- On the motor shaft of a helium refrigerator, this part drives the displacers through a yoke and opens the exhaust valve.
- Distances run along the shaft from the yoke's mid-plane toward the motor. Angles run anticlockwise from the key, seen from the motor.
- Shaft: 14 mm, starting at 8 mm, with a 5 mm key.
- Drive bearing: 8 × 22 × 7 mm, centred at 0, 12.5 mm off the axis at 135°.
- Valve bearing: 25 × 37 × 7 mm, centred at 20.5 mm, 4 mm off the axis at 270°.
- The yoke's face is at 7 mm, the exhaust rocker starts at 17.3 mm, and another hub begins at 25 mm.
- Load: 250 N on the drive bearing and 38 N on the valve bearing.
- 72 rpm for 12,000 hours, in dry helium.
- 500 a year.

Pin, web and valve journal are one piece, so the angle between stroke and valve can't shift.

The web is a disc 36 mm across and 8 mm thick, from 8 to 16 mm. That is 1 mm behind the yoke and 1.3 mm short of the rocker. It is just wide enough for the pin's 10 mm shoulder, which reaches 17.5 mm from the axis. At the web that shoulder carries 250 N × 8 mm = 2 N m, or 20 MPa. A circlip holds the drive bearing on.

The journal behind the web is 25 mm across, but 4 mm off centre round a 14 mm bore. Beside the keyway only 1.2 mm of wall is left. This is one reason for heat-treated 42CrMo4. The other is the 52 million turns in 12,000 hours.

The key carries the torque of 250 N × 12.5 mm = 3.1 N m, and an M4 set screw in the web bears on it. The crank is milled from bar, bored and broached. Both bearing seats are ground 0.007 mm oversize for a press fit.

CAD program (build123d, mm):

```python
"""Crank."""

from math import cos, radians, sin
from build123d import *

EDGE_BREAK = 0.4  # chamfer on edges listed as broken; the crank has none
SHAFT_D = 14
KEY_W = 5
KEYWAY = 9.3
THROW, PIN_ANGLE, PIN_D, PIN_END, CLIP_GROOVE = 12.5, 135, 8, -6.5, (7.6, 0.9)
PIN_AT = (THROW * cos(radians(PIN_ANGLE)), THROW * sin(radians(PIN_ANGLE)))
ECCENTRIC, JOURNAL_D, JOURNAL_L, BEARING_W, WEB_D = 4, 25, 9, 7, 36
WEB_Y = 8
WEB_T = 8
HUB_Y = 34
K5 = 0.007  # oversize of the bearing seats
UP = (Align.CENTER, Align.CENTER, Align.MIN)
CUT = Mode.SUBTRACT
X = Vector(1, 0, 0)
Z = Vector(0, 0, 1)


def facing(origin, z_dir, x_dir=None):
    return Plane(origin, x_dir=x_dir, z_dir=z_dir).location


def turned(*profile, broken=()):
    """A body of revolution about z, from (diameter, z) corners, of which the broken ones are chamfered."""
    with BuildPart() as body:
        with BuildSketch(Plane.XZ) as section:
            Polygon(*[(d / 2, z) for d, z in profile], align=None)
            for d, z in broken:
                chamfer(section.vertices().sort_by_distance((d / 2, z, 0))[0], EDGE_BREAK)
        revolve(axis=Axis.Z)
    return body.part


def keyed_hub(y, thickness, offset, way, screws):
    """A disc on the motor's shaft with an eccentric journal for a valve bearing on one side."""
    with BuildPart() as hub:
        with Locations((0, 0, y)):
            Cylinder(WEB_D / 2, thickness, align=UP)
        with Locations(facing((0, offset, y + thickness * (way > 0)), Z * way)):
            Cylinder(JOURNAL_D / 2 + 1, 1, align=UP)
            Cylinder((JOURNAL_D + K5) / 2, JOURNAL_L, align=UP)
        Hole(SHAFT_D / 2, 2 * HUB_Y)
        Box(KEYWAY, KEY_W, 4 * HUB_Y, align=(Align.MIN, Align.CENTER, Align.CENTER), mode=CUT)
        with Locations(*[facing((0, 0, y + thickness / 2), side) for side in screws]):
            Cylinder(2, WEB_D, align=UP, mode=CUT)
    return hub.part


root, wide = CLIP_GROOVE
side, seat = BEARING_W / 2, PIN_D + K5
with BuildPart() as crank:
    add(keyed_hub(WEB_Y, WEB_T, -ECCENTRIC, 1, [X]))
    with Locations(PIN_AT):
        add(turned((0, PIN_END), (seat, PIN_END), (seat, -side - wide), (root, -side - wide), (root, -side), (seat, -side),
                   (seat, side), (PIN_D + 2, side), (PIN_D + 2, WEB_Y), (0, WEB_Y)))

result = crank.part
```
